Three pieces of a roof welder's front guide have to move up and down as one: a miniature rail, the case round it, and the clevis that carries the guide wheel's arm. Design the piece between them.

Use x inboard from the overlap's edge and z up from the roof, with the guide down.

- Behind: the rail, 12 wide at x 20, with M3 threads at z 37.5 and 62.5.
- Also behind: the case, x -4.5 to 44.5, z 20 to 80. Its window spans x 3.5 to 36.5 and z 22.7 to 77.4, and its M3 threads lie at x 0 and 40, z 25 and 73.
- In front: the clevis, x 11 to 29, z 32 to 76. M3 x 16 screws pass through 8 mm of it on their way to the rail.

The window should be covered from the front against grit. The wheel is pushed up with at most 17 N, 67 mm ahead of the clevis's seat. 1,000 a year.

All three neighbours meet on flat faces, so a flat plate joins them. It is laser-cut from 4 mm 6061 sheet, with holes drilled and countersunk in a jig, and needs no milling.

**Outline.** 49 × 58 mm. It is as wide as the case and runs from z 20 to 78, which just covers the window's top at 77.4.

**Thickness.** Of each 16 mm rail screw, the clevis takes 8 mm and the plate 4, which leaves 4 mm in the rail's thread. A thicker plate would take from that. The load is small: 17 N × 67 mm = 1.1 N m, or about 46 N between rail screws 25 mm apart.

**Holes.** Two plain 3.4 mm holes for the rail lie on the middle line, under the clevis. Four countersunk ones for the case lie outside it, at x 0 and 40, so the case can be screwed on with the clevis in place. The corners are rounded to 1.5 mm.

CAD program (CadQuery, mm):

```python
"""Guide plate."""

import cadquery as cq

CLEAR = {2: 2.4, 3: 3.4, 4: 4.5, 5: 5.5, 6: 6.6, 8: 9}  # ISO 273 clearance holes

BASE_FRONT = 284
GUIDE_X = 20
GUIDE_W = 49
RAIL_Y = BASE_FRONT + 13
GUIDE_PLATE_T = 4
GUIDE_Z = 20
GUIDE_TOP = 80
CLEVIS_Y = RAIL_Y + GUIDE_PLATE_T

# Screw places as (z, x) on the front face
RAIL_SCREWS = [(z, GUIDE_X) for z in (37.5, 62.5)]
CASE_SCREWS = [(z, GUIDE_X + dx) for dx in (-20, 20) for z in (GUIDE_Z + 5, GUIDE_TOP - 7)]

plate = (
    cq.Workplane("XY", origin=(GUIDE_X - GUIDE_W / 2, RAIL_Y, GUIDE_Z))
    .box(GUIDE_W, GUIDE_PLATE_T, GUIDE_TOP - 2 - GUIDE_Z, centered=False)
    .edges("|Y")
    .fillet(1.5)
)

front = cq.Workplane("ZX", origin=(0, CLEVIS_Y, 0))
plate = (
    plate.copyWorkplane(front)
    .pushPoints(CASE_SCREWS)
    .cskHole(CLEAR[3], 2 * 1.12 * 3, 90)  # clearance holes for ISO 10642 screws
    .pushPoints(RAIL_SCREWS)
    .hole(CLEAR[3])
)

result = plate
```
